Where a robot's cable harness leaves the shoulder's housing through a window in a cast wall, it has to be held still, so that the twist from the turning base stays on one side. The harness is about 15 mm thick and runs square to the wall. The datum is the midpoint between two M4 tapped holes, 14 mm apart, on the wall's outer face. The window's edge runs parallel to the line through the holes, 5.5 mm from it at the outer face and up to 5.8 mm further in, and the harness's centreline passes 16.6 mm from that line. The wall is 7 mm thick and lies against a second one, also 7 mm, with the same window. The harness may be tied anywhere up to 20 mm inward of the outer face. A cable tie will hold it, and a tug of 25 N in any direction must not bend the part. It must not chafe the wires. 1,500 a year, indoors.

The harness runs square to the face that I can screw to, so a flat plate would meet it only at its edge. I bend the part by 90°: a foot for the two screws, and a tongue that goes in through the window and lies along the harness. The tongue's inner face is 7.5 mm from the screws' line and clears the window's edge by 1.7 mm. The bend sets this distance: its 2 mm inside radius starts at 5.5 mm, level with the window's edge, so the foot lies flat on the wall. With the tongue 0.5 mm nearer the screws, the bend would start at 5 mm, and a sharp window edge would hold the foot off the wall by about 0.06 mm. The tongue's outer face is at 9.5 mm, and a 15 mm bundle centred at 16.6 mm reaches to 9.1 mm, so the tie presses the soft bundle 0.4 mm flatter there.

Laser-cut 2 mm steel with a single bend needs no tooling of its own. The tongue is 7 mm wide and widens to 12 mm at its tip, so the tie cannot slip off. Behind the two walls, 14 mm in, 3 mm of the narrow part is left, enough for a tie 2.5 mm wide. If the tie slides up to that head, 25 N on an 18 mm lever gives 450 N mm, or 96 MPa in the 7 by 2 mm section. S235 yields at 235. The part is tumbled after bending, so no sharp edge meets the wires.

The part in CadQuery (millimetres):

```python
"""Cable bracket: a foot for two screws, with a tongue bent up from it.

The origin is midway between the screws, on the side of their heads. The foot's face at z = 2 lies on the wall's outer face;
+z points inward through the window, and +x from the screws toward the harness.
"""

import cadquery as cq

CLEAR = {2.5: 2.9, 3: 3.4, 4: 4.5, 5: 5.5, 6: 6.6, 8: 9}

TIE_T = 2
TIE_PITCH = 14
TIE_SCREWS = [(0, TIE_PITCH / 2), (0, -TIE_PITCH / 2)]


def tie_blank(reach):
    """A foot for two screws, and a tongue along +x with a head that keeps the tie on."""
    half = [(-4.5, 11.5), (4.5, 11.5), (4.5, 3.5), (reach - 3, 3.5), (reach - 3, 6), (reach, 6)]
    points = half + [(x, -y) for x, y in reversed(half)]
    return cq.Sketch().polygon(points + points[:1]).vertices().fillet(1)


BRACKET_FOOT = 7.5  # to the tongue's inner face; the bend starts 2 mm short of it, level with the window's edge
BRACKET_H = 22

back = BRACKET_FOOT + TIE_T

foot = cq.Workplane("XY").placeSketch(tie_blank(40)).extrude(2 * TIE_T)
tongue = (
    cq.Workplane("YZ", origin=(6, 0, 0))
    .placeSketch(tie_blank(40).moved(cq.Location((0, BRACKET_H - 40, 0), (0, 0, 1), 90)))
    .extrude(4)
)
screws = cq.Workplane("XY", origin=(0, 0, -1)).pushPoints(TIE_SCREWS).circle(CLEAR[4] / 2).extrude(5)

bracket = (
    cq.Workplane("XZ")
    .moveTo(-4.5, 0)
    .lineTo(back - 2 * TIE_T, 0)
    .tangentArcPoint((back, 2 * TIE_T), relative=False)
    .lineTo(back, BRACKET_H)
    .lineTo(BRACKET_FOOT, BRACKET_H)
    .lineTo(BRACKET_FOOT, 2 * TIE_T)
    .tangentArcPoint((BRACKET_FOOT - TIE_T, TIE_T), relative=False)
    .lineTo(-4.5, TIE_T)
    .close()
    .extrude(12, both=True)
    .intersect(foot.union(tongue))
    .cut(screws)
)

result = bracket
```
